- Holds a 470 g prosthetic hand upright on its display stand, passes power and data, and lets the hand off by one screw.
- Datum: z = 0 at the hand's heel, on the wrist's axis.
- Plug on the hand: 31.96 mm across, down to z = -14. Its 38 mm flange must seat at z = -0.8, and nothing else may.
- A 3 mm key pin, 10 mm long, stands at y = -11 from z = -19.5 up, and enters a hole in the plug.
- An M6 dog-point screw enters from +y at z = -8.5, into a catch in the plug.
- Spring contacts: 10 mm body, flange 12 x 1 mm, face at z = -14.2, leads downward. The plug's own contacts stand 0.2 mm out of its end, so their face lies at z = -14.2 too.
- The stand's lid lies at z = -19.5. Three M4 screws come up through it on a 20.5 mm radius, 6.5 mm into this part.
- Outside diameter 50 mm, to match existing wrist rings.
- Load: 9 N sideways at a fingertip 190 mm up.
- 100 a year, with frequent removal.

The sideways load makes only 9 x 0.19 = 1.7 N m, so fit and wear decide here. A printed ring would lose its M6 thread after many removals. I turn it from 6061, with the outside and both bores in one chucking.

The 32 mm bore guides the plug with 0.04 mm of play and has a 0.8 mm lead-in. Its floor lies at z = -14.4, 0.4 mm below the plug's end, so the plug's end stays clear of it. The wall of 9 mm gives the lock screw a long thread.

Under the floor a 12.2 mm seat, 1 mm deep, takes the contacts' flange on a shoulder at z = -15.4, and a bore of about 10 mm lets the body through. A seat of 0.8 mm would be too shallow: the two contacts' faces would meet at z = -14.2 with no gap, and a small error in depth there would hold the hand's flange off its seat. At 1 mm the spring contacts' face lies at z = -14.4, level with the floor. The faces stand 0.2 mm apart, and the spring pins bridge that. The brief puts both faces at z = -14.2, which can't hold if only the hand's flange may seat. I lower the spring contacts, and the lead engineer has to agree to their -14.4. The other way is to sink the plug's contacts 0.2 mm deeper and keep this seat at 0.8 mm. The key's hole is 2.98 mm, a press fit over the 5.1 mm of floor.

The M4 holes are 9 mm deep and stand at 30, 150 and 270 degrees. That keeps them away from the lock screw at 90 degrees.

The model, in CadQuery:

```python
"""Wrist socket."""

import cadquery as cq

HEAD_ROOM = 0.2
PLUG_D = 32
PLUG_L = 14
FLANGE_Z = -0.8
CONTACT_D = 10
CONTACT_FLANGE = (12, 1)
SOCKET_D, SOCKET_SCREW_R, SOCKET_TAPPED = 50, 20.5, 9  # prosthetic wrist ring, 50 mm
LOCK_Z = -8.5
LOCK_THREAD = 6
KEY_AT = (0, -11)
KEY_PRESS = 2.98
COLLAR_H = 19.5

SOCKET_FLOOR = -PLUG_L - 0.4
CONTACT_BORE, CONTACT_SEAT = CONTACT_D / 2 + 0.02, (CONTACT_FLANGE[0] + HEAD_ROOM) / 2
SOCKET_SHOULDER = SOCKET_FLOOR - CONTACT_FLANGE[1]  # sinks the contacts' face level with the floor, 0.2 clear of the plug's contacts
SOCKET_OUTSIDE = [
    (SOCKET_D / 2 - 0.5, -COLLAR_H),
    (SOCKET_D / 2, 0.5 - COLLAR_H),
    (SOCKET_D / 2, FLANGE_Z - 0.5),
    (SOCKET_D / 2 - 0.5, FLANGE_Z),
]
SOCKET_INSIDE = [
    (PLUG_D / 2 + 0.8, FLANGE_Z),
    (PLUG_D / 2, FLANGE_Z - 0.8),
    (PLUG_D / 2, SOCKET_FLOOR),
    (CONTACT_SEAT, SOCKET_FLOOR),
    (CONTACT_SEAT, SOCKET_SHOULDER),
    (CONTACT_BORE, SOCKET_SHOULDER),
    (CONTACT_BORE, -COLLAR_H),
]

socket = (
    cq.Workplane("XZ")
    .polyline(SOCKET_OUTSIDE + SOCKET_INSIDE)
    .close()
    .revolve(360, (0, 0), (0, 1))
)

bottom = cq.Workplane("XY", origin=(0, 0, -COLLAR_H))
key_hole = bottom.pushPoints([KEY_AT]).circle(KEY_PRESS / 2).extrude(COLLAR_H)
screw_holes = bottom.polarArray(SOCKET_SCREW_R, 30, 360, 3).circle(4 / 2).extrude(SOCKET_TAPPED)
lock_hole = cq.Workplane("XZ").pushPoints([(0, LOCK_Z)]).circle(LOCK_THREAD / 2).extrude(-SOCKET_D)

result = socket.cut(key_hole).cut(screw_holes).cut(lock_hole)
```
